This is the outer skin of a ring current transformer: its last insulation, and the surface that touches the customer's conductor and cable ties.

1. The ring beneath is film-covered, 68.9 mm outside, 34.2 mm in the bore and 43 mm deep along the axis.
2. A terminal block, 26.5 mm long, stands on the outer wall and must stay bare. At 27° each side of its middle, a bound foot stands about 2.5 mm proud and must be covered.
3. Under the block the ring already has its own outer tape, 70° wide.
4. A 30 x 5 mm busbar in a 0.3 mm sleeve must still pass: 31.1 mm across its corners.
5. Depth along the axis 50 mm at most.
6. With the film it must stand 3 kV for one minute.
7. Dry indoor air, -5 to 50 °C.

Soft PVC tape is chosen because it stretches over the raised feet and round the ring's edges, where a stiff film would stand off. A taping shuttle lays it from one end of the block round to the other, and its end laps close on the tape already there.

The tape is 10 mm wide and 0.13 mm thick. Forty even laps follow at 6.5°, or 3.9 mm on the outer wall, so 2.6 layers build 0.33 mm. In the bore the same laps crowd to about five layers and 0.65 mm. Nine laps of uneven width at the ends cover the feet and bindings.

The bore stays 32.1 mm clear, 1 mm more than the busbar needs. Tape bunches on the rims of the bore, which brings the depth to 45.4 mm. The laps overlap but do not seal, which is enough for dry air.

CAD program (build123d, mm):

```python
"""Outer wrap. It runs from one end of the block round to the other, over both bindings. Its end laps gather against the block and close on the seat wrap."""

from math import asin, degrees, pi, radians, sin, sqrt
from build123d import *

draft = 0.5
core_id = 39
core_od = 64.5
core_h = 39
cup_wall = 0.8
cup_edge = 1.3
cup_play = 0.4
winding_t = 0.8
mean_r, core_build = (core_od + core_id) / 4, (core_od - core_id) / 2
cup_w, cup_h = core_build + 2 * (cup_play + cup_wall), core_h + 2 * cup_wall  # over both cups
winding_r, bore_r = mean_r + cup_w / 2 + winding_t, mean_r - cup_w / 2 - winding_t
winding_top = cup_h / 2 + winding_t
laps, lap_step, lap_skew, puckers = 40, 0.1, 12, 2
foot_bulge, foot_swell = 2.4, 0.55
over_foot, on_seat = (foot_bulge, foot_swell), (0.1, 0.3)
first_laps = [(19, lap_skew, *on_seat), (22, lap_skew, *over_foot), (34, lap_skew, *over_foot),
              (39, lap_skew, 0, foot_swell), (46, lap_skew, 0, 0.5), (53, lap_skew, 0, 0)]
last_laps = [(-46, lap_skew, 0, 0), (-39, 9, 0.4, 0.15), (-34, 6, *over_foot), (-22, -3, *over_foot), (-19, -6, *on_seat)]
lap_angle = (360 + last_laps[0][0] - first_laps[-1][0]) / laps
edge_curl, curl_arc, tape_bow = 0.1, 0.15, 0.1
outer_edge, inner_edge, outer_pucker, inner_pucker = 2.8, 3.4, 1.1, 0.15  # shallow puckers at the window
ripple = 0.04  # the puckers run on down the outer wall, shallower as the winder lays them
crowding = winding_r / bore_r
film_ply, pvc_ply, pvc_w = 0.05, 0.13, 10
film_t = 4 * film_ply  # polyester, twice round, half lapped
seat_t, seat_arc = 2 * pvc_ply, 70  # PVC under the block, half lapped
tape_t = pvc_ply * pvc_w / (winding_r * radians(lap_angle))  # PVC: 2.6 layers outside, 5 in the window
seat_r = winding_r + film_t + seat_t
rim_t = 1.1  # the PVC bunches on the window's rims, up to the level of the laps that are drawn taut over the bindings
mid_z = winding_top + crowding * film_t + rim_t + lap_step
block_reach, block_l, block_h, block_edge = 41.5, 26.5, 13, 0.3  # reach: from the ring's axis to its face
foot_y, foot_w, foot_h, foot_t, foot_root = 16.3, 5.2, 37, 1.9, 0.4
binding_w, binding_t = 6, 0.3
foot_angle = degrees(asin(foot_y / (seat_r + foot_t / 2)))
label_r = winding_r + film_t + tape_t + lap_step + ripple + tape_bow


def ring(lapped=0, plain=0, crown=0, arc=360):
    """The wound ring under a build of lapped tape and of plain turns, its outer wall crowned; a part of it has its middle toward -x."""
    outer, inner, corner = plain + lapped, plain + lapped * crowding, cup_edge + winding_t
    wall_r = winding_r + outer + crown / 3
    with BuildPart() as body:
        with BuildSketch(Plane.XZ.rotated((0, 0, 180 - arc / 2))) as section:
            with BuildLine():
                rest = Polyline((wall_r, winding_top + outer), (bore_r - inner, winding_top + inner),
                                (bore_r - inner, -winding_top - inner), (wall_r, -winding_top - outer))
                if crown:
                    ThreePointArc(rest @ 1, (winding_r + outer + crown, 0), rest @ 0)
                else:
                    Line(rest @ 1, rest @ 0)
            make_face()
            fillet(section.vertices().group_by(Axis.X)[0], corner + inner)
            fillet(section.vertices().group_by(Axis.X)[-1], corner + outer)
        revolve(axis=Axis.Z, revolution_arc=arc)
    return body.part


def bound():
    """A binding with all that it encloses, toward -x."""
    with BuildPart() as body:
        add(ring(film_t + seat_t, binding_t, foot_t, seat_arc))
        Box(2 * core_od, binding_w, 2 * core_h, mode=Mode.INTERSECT)
    return body.part


def tape_section(angle, skew, bulge, swell, lift, wave, curl=0):
    """The tape's outline in a plane that slants as its edges do, and meets the outer wall at that angle."""
    outer, inner = film_t + tape_t + lift, crowding * (film_t + tape_t) + lift + swell
    aside = mean_r * sin(radians(skew))  # the plane passes the ring's axis by so much
    wall_r = winding_r + outer + ripple * wave
    window, rim, crest = (sqrt(r**2 - aside**2) for r in (bore_r - inner, wall_r + bulge / 2, wall_r + bulge + tape_bow))
    window_z, rim_z = mid_z - lap_step + lift + curl, winding_top + outer + swell + curl
    with BuildSketch() as section:
        with BuildLine():
            wall = ThreePointArc((rim, -rim_z), (crest, 0), (rim, rim_z))
            Polyline(wall @ 1, (window, window_z), (window, -window_z), wall @ 0)
        make_face()
        fillet(section.vertices().group_by(Axis.X)[0], inner_edge + swell - inner_pucker * wave)
        fillet(section.vertices().group_by(Axis.X)[-1], outer_edge + swell - outer_pucker * wave)
    return Rot(0, 0, 180 + angle + degrees(asin(aside / label_r))) * Pos(0, -aside) * Rot(90, 0, 0) * section.face()


def tape_lap(start, end, slack=1):
    """What shows of one turn of tape between two edges. Its edge curls up on the turn before; taut tape puckers less."""
    steps, sections = 4 * puckers, []
    for along in (k / steps for k in range(steps + 1)):
        angle, *shape = (a + (b - a) * along for a, b in zip(start, end))
        sections.append(tape_section(angle + curl_arc * (1 - along), *shape, lap_step * (1 - along), slack * sin(pi * puckers * along) ** 2))
    edge = tape_section(*start, lap_step, 0, edge_curl)
    with BuildPart() as lap:
        loft(sections)
        loft([edge, sections[0]])
    return lap.solid()


def block_body():
    """The block's outside: its face on x = 0; toward +x its concave back and its two feet."""
    with BuildPart() as body:
        with BuildSketch(Plane.YZ) as feet:
            Rectangle(2 * foot_y, block_h)
            with GridLocations(2 * foot_y, 0, 2, 1):
                Rectangle(foot_w, foot_h)
            fillet(feet.vertices(), foot_root)
        extrude(amount=block_reach / 2, taper=-draft)
        add(Pos(block_reach, 0) * ring(film_t + seat_t, crown=foot_t), mode=Mode.INTERSECT)
        with BuildSketch(Plane.YZ):
            Rectangle(block_l, block_h)
        extrude(amount=block_reach / 2, taper=-draft)
        with Locations((block_reach, 0)):
            Cylinder(seat_r, cup_h, mode=Mode.SUBTRACT)
        fillet(body.faces().sort_by(Axis.X)[0].edges(), block_edge)
    return body.part


start, *shape = first_laps[-1]
narrow = PolarLocations(0, laps, angular_range=laps * lap_angle) * tape_lap((start, *shape), (start + lap_angle, *shape))
broad = [tape_lap(a, b, slack=0.3) for edges in (first_laps, last_laps) for a, b in zip(edges, edges[1:])]
with BuildPart() as wrap:
    add(Solid.fuse(*narrow, *broad, glue=True))
    for covered in (ring(film_t), ring(film_t + seat_t, arc=seat_arc), *[Rot(0, 0, way * foot_angle) * bound() for way in (-1, 1)],
                    Pos(-block_reach, 0) * block_body()):
        add(covered, mode=Mode.SUBTRACT)

result = wrap.part
```
